This cover closes the underside of a robot's base, through which the base motor and belt are reached. The opening is an arc of 112 mm radius about the base axis, with tangents to a straight edge 126 mm behind it, 96 mm long with 8 mm corners, and a foam seal occupies the first 5 mm outside its edge. The cover's seat lies only 5 mm above the table, nothing may touch the table, and the foot's corner pads, which begin 88 mm from the axis both ways and have 10 mm corners, come within 128.6 mm of it on the diagonals; coolant may stand on the table, and 300 are needed a year.

Height decides this part. A 2 mm sheet with low button heads of 2.2 mm takes 4.2 of the 5 mm and leaves 0.8 mm over the table. A 3 mm sheet would stand on its screws.

The outline is the opening's, 14 mm larger all round: 126 mm radius, which clears the front corner pads by 2.6 mm. Its straight sides pass the rear pads with only 0.6 mm, still more than the 0.25 mm that the sheet can shift on its screws. The M4 holes lie 9.5 mm outside the opening, so each hole keeps more than 2 mm from both the seal's step and the cover's edge.

Nine screws, no more than 87 mm apart, hold the thin sheet down against the foam. Seven follow the arc and two the rear edge. Outline and holes are cut in one laser pass from 5052-H32, which resists coolant, and the cover is then painted.

The part in FreeCAD (millimetres):

```python
"""Bottom cover. The origin is on the base axis at the sheet's underside, 3 mm over the table; +x is to the rear."""

import math
import FreeCAD as App
import Part
from FreeCAD import Vector

O = (0, 0)
CLEARANCE = 4.5  # M4


def clock(centre, r, angle):
    """A point r from the centre, turned from +y toward the rear, +x."""
    return centre[0] + r * math.sin(math.radians(angle)), centre[1] + r * math.cos(math.radians(angle))


def polar(centre, r, t):
    return Vector(centre[0] + r * math.cos(t), centre[1] + r * math.sin(t), 0)


def arc(centre, r, a, b):
    return Part.Arc(polar(centre, r, a), polar(centre, r, (a + b) / 2), polar(centre, r, b)).toShape()


def pear(r, reach, half, radius, lap):
    """A round end, and from its tangents a polygon through the rounded corners, widened by the lap."""
    t = math.atan2(half, reach) + math.acos(r / math.hypot(reach, half))
    u = reach - radius
    v = (r - radius - u * math.cos(t)) / math.sin(t)
    right, left = (u, -v), (u, v)
    crown, corner = r + lap, radius + lap
    return Part.Face(Part.Wire([
        arc(O, crown, t, math.tau - t),
        Part.makeLine(polar(O, crown, -t), polar(right, corner, -t)),
        arc(right, corner, -t, 0),
        Part.makeLine(polar(right, corner, 0), polar(left, corner, 0)),
        arc(left, corner, 0, t),
        Part.makeLine(polar(left, corner, t), polar(O, crown, t)),
    ]))


BOTTOM_SHEET, BOTTOM_OPENING, BOTTOM_LAP, MOTOR_BAY = 2, 112, 14, (126, 48)
BOTTOM = [clock(O, 121.5, 270 + a) for a in range(-126, 127, 42)] + [(135.5, -40), (135.5, 40)]

reach, half = MOTOR_BAY
plate = pear(BOTTOM_OPENING, reach, half, 8, BOTTOM_LAP).extrude(Vector(0, 0, BOTTOM_SHEET))
holes = [Part.makeCylinder(CLEARANCE / 2, BOTTOM_SHEET + 2, Vector(u, v, -1)) for u, v in BOTTOM]

result = plate.cut(holes)
Part.show(result)
```
